On two screw-driven axes of a vending robot, one part ties the guide carriage, the drive nut and the load together.

Datum: centre of the carriage's top face; x along the axis, y across, z away from the rail, in mm.
- Carriage: M3 threads on 25 x 25, 5 deep.
- Screw axis at z = 13. The nut's barrel is 18 in diameter and 25 long; its flange has two screw holes at y = ±13.
- The load's plate lies at z = 40, with M4 clearance holes on 40 (x) by 41 (y).
- A fixed cover strip, 28 wide, runs the whole length of the axis at z = 33 to 34.5, between slider and load.
- The beam's walls are at y = ±27. A proximity switch in one wall, its face at y = 26 and z = 16, sees metal within 3.
- Thrust peaks at 250 N; rubber buffers end the travel.
- 2,400 a year.

Nut, carriage and load must stay square to each other, so I mill one block of 6061, 60 x 50 x 40 mm, in three set-ups and anodise it. A built-up bracket would need aligning on every axis.

At 50 mm wide it clears the walls by 2 mm and passes the switch at 1 mm, so it needs no separate flag.

The cover strip runs through a channel 32 mm wide, cut down to z = 31. That leaves 2 mm under the strip and at each side. The two ribs beside it are 9 mm wide, with the load's M4 threads in their middle, 9 mm deep.

The 18 mm bore takes the nut's barrel, and two M3 threads in the end face hold its flange. The carriage screws pass beside the bore with 1.8 mm of metal between. Their heads sit in counterbores 5 mm deep in the channel's floor, so the strip passes over them.

CAD program (build123d, mm):

```python
"""Slider."""

from build123d import *

UP = (0, 0, 1)
LEFT = (-1, 0, 0)
RIGHT = (1, 0, 0)
BACK = (0, 1, 0)
CUT = Mode.SUBTRACT
PITCH = {3: 0.5, 4: 0.7, 5: 0.8, 6: 1, 8: 1.25}
CLEAR = {3: 3.4, 4: 4.5, 5: 5.5, 6: 6.6, 8: 9}


def grid(a, b, x=0, y=0):
    """The four corners of an a x b pattern about x, y."""
    return [(x + i * a / 2, y + j * b / 2) for i, j in ((-1, -1), (1, -1), (1, 1), (-1, 1))]


BEAM_FLOOR = 8
SCREW_W = 37
CAR_H = 16
CAR_HOLES = grid(25, 25)
SLIDER_L, SLIDER_W, SLIDER_BASE, SLIDER_TOP = 60, 50, BEAM_FLOOR + CAR_H, 64
CHANNEL_W = 32
CHANNEL_FLOOR = 55
SLIDER_SEAT = 50
SLIDER_HOLES = grid(40, 41)
NUT_D = 18
NUT_HOLES = [(-13, 0), (13, 0)]


def at(x, y, z, way=UP, across=None):
    """A place whose own Z points that way, and whose own X points across."""
    return Plane((x, y, z), across or (BACK if way in (LEFT, RIGHT) else RIGHT), way).location


def holes(plane, points, d, depth):
    """Holes that go down from the plane."""
    with BuildSketch(plane) as circles:
        with Locations(*points):
            Circle(d / 2)
    extrude(circles.sketch, amount=-depth, mode=CUT)


def tapped(plane, points, d, depth):
    """Blind threads, drilled three pitches deeper."""
    holes(plane, points, d, depth)
    holes(plane, points, d - PITCH[d], depth + 3 * PITCH[d])


def lead_in(plane, points, d, size=0.5):
    """Chamfers the mouths of bores."""
    with Locations(*(plane.location * Pos(x, y, -size / 2) for x, y in points)):
        Cone(d / 2, d / 2 + size, size, mode=CUT)


with BuildPart() as slider:
    h, floor = SLIDER_TOP - SLIDER_BASE, CHANNEL_FLOOR - SLIDER_BASE
    with BuildSketch():
        RectangleRounded(SLIDER_L, SLIDER_W, 1)
    extrude(amount=h)
    with BuildSketch(Plane.XY.offset(h)):
        Rectangle(SLIDER_L, CHANNEL_W)  # the cover runs through it
    extrude(amount=floor - h, mode=CUT)
    holes(Plane.XY.offset(floor), CAR_HOLES, CLEAR[3], floor)
    holes(Plane.XY.offset(floor), CAR_HOLES, 6, CHANNEL_FLOOR - SLIDER_SEAT)
    tapped(Plane.XY.offset(h), SLIDER_HOLES, 4, 9)
    end = Plane(at(-SLIDER_L / 2, 0, SCREW_W - SLIDER_BASE, LEFT))
    holes(end, [(0, 0)], NUT_D, SLIDER_L)
    lead_in(end, [(0, 0)], NUT_D)
    tapped(end, NUT_HOLES, 3, 8)

result = slider.part
```
